In a powered exoskeleton, each hip drive twists the waist frame with up to 60 N m. One upright on each side of the back must lead that torque from the crossbar to the shoulder strap.

Requirements, with heights from the crossbar's centre on the upright's own centreline:
- Crossbar, 40 mm high, behind the upright: M6 screws at −11 and +11 mm.
- A 2 mm back plate lies against the front face all the way up.
- A grab handle with round 12 mm feet stands on the rear face: M6 screws at +104 and +234 mm. A helper may pull it to the rear with 500 N.
- Shoulder strap: one M4 × 16 screw at +296 mm, put in from behind. It also passes the 2 mm plate and a 4 mm strap into a 5 mm tapped bar.
- An electronics box stands 16 mm inboard of the centreline. A cable plug on its side crosses behind the upright at +75 mm; the plug's screw ring, 22 mm across and turned by hand, is centred 29 mm behind the back plate.
- Low mass matters. 200 a year.

The strap's force is 60 N m / 0.296 m = 203 N, and the moment grows from nothing at the strap to its full value at the crossbar. The bar follows that. Milled from 7075-T6 flat bar, it is 20 × 18 mm at the root and tapers to 10 mm wide at the top.

Above the handle it steps down to 6 mm thick, so that the M4 × 16 screw still reaches the tapped bar. The start of that tip is the most stressed place under hip torque: 203 N × 44 mm / 72 mm³ = 124 MPa. A 10 mm radius eases the step.

Two 8 mm slots along the middle save mass, one between the handle's feet and one above the crossbar. In the lower slot the helper's pull gives 500 N × 142 mm / 648 mm³ = 110 MPa, well within 7075. At the upper handle foot the bar is still 12.6 mm wide, so the 12 mm foot stands fully on it.

At its full 18 mm the bar would leave the cable plug no room: the ring comes within 29 − 11 = 18 mm of the plate, so it could rub as it is screwed on. The rear face is therefore milled 1 mm deeper from +65 to +85 mm, and runs out at both ends in a 10 mm radius like the tip's. The helper's pull gives 500 N × 104 mm / 530 mm³ = 98 MPa there, still less than the 110 MPa lower down.

The part in build123d (millimetres):

```python
"""Spine bar. y is the height over the floor, with the crossbar's centre at 991; z points to the rear, from the front face."""

from build123d import *

SIDES = (1, -1)
CLEAR = {2.5: 2.9, 3: 3.4, 4: 4.5, 5: 5.5, 6: 6.6, 8: 9}
CHANNEL_W = 40
STEP_R = 10
SPINE_X, SPINE_W, SPINE_TIP, SPINE_T, SPINE_TOP, SPINE_SCREWS = 94, 20, 10, 18, 1295, (-11, 11)  # two bars carry the hips' torque up to the shoulders
SPINE_STEP, SPINE_TIP_T = 1243, 6  # above its handle each bar runs on thinner, and takes the outer screw of a shoulder strap
FRAME_Z = 991
HANDLE_Z = 1160
HANDLE_SPAN = 130
SPINE_SLOTS, SPINE_SLOT_W = [(HANDLE_Z, HANDLE_SPAN - 22), (1049, 70)], 8  # height of the middle, length
PLUG_RELIEF, PLUG_RELIEF_DEPTH = (1056, 1076), 1  # from, to: room for the screw ring of the cable plug
SHOULDER_GRIP_Z = 1287


def outline(corners, holes=()):
    """A flat shape through corners (x, y) or (x, y, radius), less round holes (x, y, d)."""
    with BuildSketch() as sketch:
        with BuildLine():
            Polyline(*[c[:2] for c in corners], close=True)
        make_face()
        for x, y, r in (c for c in corners if len(c) == 3):
            fillet(sketch.vertices().sort_by_distance((x, y, 0))[0], r)
        for x, y, d in holes:
            with Locations((x, y)):
                Circle(d / 2, mode=Mode.SUBTRACT)
    return sketch.sketch


def rectangle(x0, x1, y0, y1, r=0, holes=()):
    return outline([(x, y, r) if r else (x, y) for x, y in ((x0, y0), (x1, y0), (x1, y1), (x0, y1))], holes)


def both_sides(half):
    return outline([(-x, *rest) for x, *rest in half] + half[::-1])


CROSSBAR_SCREWS = [(s * SPINE_X, y) for s in SIDES for y in SPINE_SCREWS]
HANDLE_HOLES = [(s * SPINE_X, HANDLE_Z + k * HANDLE_SPAN / 2) for s in SIDES for k in SIDES]
FRAME_HOLES = [(x, FRAME_Z + y) for x, y in CROSSBAR_SCREWS]
SPINE_HOLES = [(0, y) for x, y in FRAME_HOLES + HANDLE_HOLES if x > 0]


def spine_outline():
    return both_sides([(SPINE_W / 2, FRAME_Z - CHANNEL_W / 2, 3), (SPINE_W / 2, FRAME_Z + CHANNEL_W), (SPINE_TIP / 2, SPINE_TOP, 3)])


def spine_slots():
    with BuildSketch() as sketch:
        for z, length in SPINE_SLOTS:
            with Locations((0, z)):
                SlotOverall(length, SPINE_SLOT_W, rotation=90)
    return sketch.sketch


def spine_step():
    """From the side: what comes off the back of the tip."""
    return Plane.YZ * rectangle(SPINE_STEP - STEP_R, SPINE_TOP + 2 * STEP_R, SPINE_TIP_T, SPINE_T + 2 * STEP_R, STEP_R)


def plug_relief():
    """From the side: what comes off the back under the cable plug. It runs out in a radius."""
    low, high = PLUG_RELIEF
    return Plane.YZ * rectangle(low - STEP_R, high + STEP_R, SPINE_T - PLUG_RELIEF_DEPTH, SPINE_T + 2 * STEP_R, STEP_R)


with BuildPart() as piece:
    extrude(spine_outline(), SPINE_T, dir=(0, 0, 1))
    extrude(spine_slots(), SPINE_T, mode=Mode.SUBTRACT)
    extrude(spine_step(), SPINE_W, both=True, mode=Mode.SUBTRACT)
    extrude(plug_relief(), SPINE_W, both=True, mode=Mode.SUBTRACT)
    with Locations(*SPINE_HOLES):
        Hole(CLEAR[6] / 2)
    with Locations((0, SHOULDER_GRIP_Z)):
        Hole(CLEAR[4] / 2)

result = piece.part
```
